Design the bracket that joins a tilting drone camera to its servo. Datum: midway between the four rotors, on the floor; x right, y forward, z up.

- **Lower shell:** post tops at z = 21.6. Pilots for 1.4 screws at (9.9, 37.2), (9.9, 45.2) and (-5.5, 47.3); dowels 1.4 across, 1.5 high, at (9.9, 41.2) and (-1.3, 47.3).
- **Camera:** axis along x at y = 64.5, z = 29. Its 3 mm stub starts at x = 12.1.
- **Servo:** output at y = 42.5, z = 29, in a 5 mm boss ending at x = 12.2. Ears face x = 7.7, with screw holes at y = 28.7 and 48.3.
- **Gears:** 11 mm centres, from x = 13.5. The idler, bore 2.1, turns at y = 53.5 and ends at x = 16.3.
- **Spring:** a 0.3 wire leg enters at y = 64, z = 25.8.
- **Upper shell:** the wall behind the barrel, at y = 51.3, has a notch for the bracket to fill, from x = -8.4 to 3.4 at its foot and from -8.1 to 3.1 at its top, z = 33.9. The cheek's inside, at x = 16.6, keeps the idler on its pin.
- **Load:** 5.5 N at each tooth contact when the servo's clutch slips.
- Centre distances must hold across 50,000 a year.

Gear centres matter most, so one moulded ABS piece holds all three axes. A single slide from the right forms the idler's pin, the camera's 3.1 bearing hole, the spring's 1 mm anchor and the servo's pilot holes together. Their distances then don't depend on assembly.

The side plate is 1.1 thick and stands between barrel and gears, from x = 12.25 to 13.35. Nearly all of the tooth forces close within it. An open-topped saddle of 5.1 pilots the servo's boss, and two pillars take its ears.

Both contacts push the idler the same way, with 11 N in all. At 0.9 mm from the plate that is 10 N mm on a 2 mm pin, or 13 MPa, which ABS stands.

The floor is 1 mm thick, with clearance holes for three screws and close holes for two dowels. A pad 11 wide rises from it behind the barrel.

The model, in build123d:

```python
"""Camera carrier."""

from functools import cache
from build123d import *

TILT_Y, TILT_Z = 64.5, 29
WALL = 1.0
SEAM_Z = 21.5  # where the drone's upper and lower shells meet on the outside
GAP_Y = 51.3
SCREW_PILOT = 1.1
SCREW_CLEAR = 1.6
BOSS_D = 2.8
MODULE = 0.5
TEETH = 22
GEAR_X = 13.5
GEAR_W = 1.5
STUB_D = 3
IDLER_PIN = 2
PIN_PLAY = 0.1
PIN_END = 16.2
GEAR_PITCH = MODULE * TEETH
IDLER_Y, SERVO_Y = TILT_Y - GEAR_PITCH, TILT_Y - 2 * GEAR_PITCH
SPRING_R = 3.2
SPRING_HOLE = 1
SPRING_HOLE_Y = 0.75
SERVO_X = (-3, 11.2)
SERVO_OFFSET = 4
EAR_X = 7.7
EAR_PITCH = 19.6
SERVO_BOSS_D = 5
CARRIER_Z, PLATE_X, CARRIER_PAD = SEAM_Z + 0.1, (12.25, 13.35), (-8, 3, 33.8)  # pad: x from, x to, top
CARRIER_SCREWS, CARRIER_DOWELS, DOWEL_D = [(9.9, 37.2), (9.9, 45.2), (-5.5, 47.3)], [(9.9, 41.2), (-1.3, 47.3)], 1.4


def prism(points, plane, start, end, radius=0.0):
    """A polygon on a plane, extruded between two offsets from it."""
    with BuildPart() as bar:
        with BuildSketch(plane.offset(start)) as outline:
            Polygon(*points, align=None)
            if radius:
                fillet(outline.vertices(), radius)
        extrude(amount=end - start, dir=plane.z_dir)
    return bar.part.solid()


def slab(w, length, r, y, z0, z1, x=0.0, grow=0.0):
    """A rounded plate from z0 to z1, larger all round by grow at z1."""
    with BuildPart() as plate:
        for z, more in ((z0, 0), (z1, grow)):
            with BuildSketch(Plane((x, y, z))):
                if r < min(w, length) / 2:
                    RectangleRounded(w + 2 * more, length + 2 * more, r + more)
                else:
                    SlotOverall(w + 2 * more, length + 2 * more)
        loft(ruled=True)
    return plate.part.solid()


def rod_x(y, z, d, x0, x1):
    """A cylinder along x."""
    return Solid.make_cylinder(d / 2, abs(x1 - x0), Plane((min(x0, x1), y, z), z_dir=(1, 0, 0)))


EARS_Y = [SERVO_Y - SERVO_OFFSET + s * EAR_PITCH / 2 for s in (1, -1)]
SPRING_ANCHOR = (TILT_Y - SPRING_HOLE_Y, TILT_Z - SPRING_R)


@cache
def make_camera_carrier():
    """The bracket behind the barrel. Its side plate bears servo, idler and barrel, so that the teeth's forces stay within it."""
    (x0, x1, top), (inner, outer) = CARRIER_PAD, PLATE_X
    rear, front, nose, floor = EARS_Y[1] - 1.55, EARS_Y[0] + 1.55, TILT_Y + SPRING_R + 1.2, CARRIER_Z + WALL
    with BuildPart() as carrier:
        with BuildSketch(Plane.XY.offset(CARRIER_Z)):
            Polygon((EAR_X - 0.2, rear), (outer, rear), (outer, SERVO_Y - 6), (GEAR_X + GEAR_W, SERVO_Y - 4), (GEAR_X + GEAR_W, nose),
                    (inner, nose), (inner, front + 2), (inner - 2, front), (x1, front), (x1, GAP_Y), (x0, GAP_Y), (x0, front - 5),
                    (x1, front - 5), (EAR_X - 0.2, front - 9), align=None)
            with Locations(*CARRIER_SCREWS):
                Circle(SCREW_CLEAR / 2, mode=Mode.SUBTRACT)
            with Locations(*CARRIER_DOWELS):
                Circle(DOWEL_D / 2 + 0.05, mode=Mode.SUBTRACT)
        extrude(amount=WALL)
        # The pad that shows behind the barrel
        add(slab(x1 - x0, 1.1, 0.3, GAP_Y - 0.15, top, CARRIER_Z, (x0 + x1) / 2, grow=0.13))
        # Side plate, a saddle that pilots the servo's boss, and two pillars for its ears
        plate = prism([(rear, floor), (nose, floor), (nose - 0.2, TILT_Z + 4.2), (IDLER_Y - 2, TILT_Z + 4.2), (EARS_Y[0], TILT_Z + 2.4),
                       (rear + 0.15, TILT_Z + 2.4)], Plane.YZ, 0, outer)
        add([plate & prism([(inner, floor), (20, floor), (20, 40), (inner + 0.17, 40)], Plane.XZ, -80, 0),
             slab(1.5, 9, 0.2, SERVO_Y, TILT_Z + 1.5, floor, SERVO_X[1] + 1, grow=0.08)])
        slot = (SERVO_BOSS_D + PIN_PLAY) / 2
        mouth = [(SERVO_Y - slot, TILT_Z), (SERVO_Y + slot, TILT_Z), (SERVO_Y + slot + 0.3, TILT_Z + 3), (SERVO_Y - slot - 0.3, TILT_Z + 3)]
        add([rod_x(SERVO_Y, TILT_Z, 2 * slot, 0, 20), prism(mouth, Plane.YZ, 0, 20)], mode=Mode.SUBTRACT)
        for y in EARS_Y:
            add(slab(outer - EAR_X - 0.5, BOSS_D, 0.2, y, TILT_Z + 2, floor, (EAR_X + outer - 0.4) / 2, grow=0.08))
            add(rod_x(y, TILT_Z, SCREW_PILOT, 0, 20), mode=Mode.SUBTRACT)
        # The barrel's bearing, the spring's anchor and the idler's pin
        add([rod_x(TILT_Y, TILT_Z, STUB_D + PIN_PLAY, 0, 20), rod_x(*SPRING_ANCHOR, SPRING_HOLE, 0, 20)], mode=Mode.SUBTRACT)
        pin = rod_x(IDLER_Y, TILT_Z, IDLER_PIN, outer, PIN_END)
        add(pin.chamfer(0.3, None, pin.edges().sort_by(Axis.X)[-1:]))
    return carrier.part


result = make_camera_carrier()
```
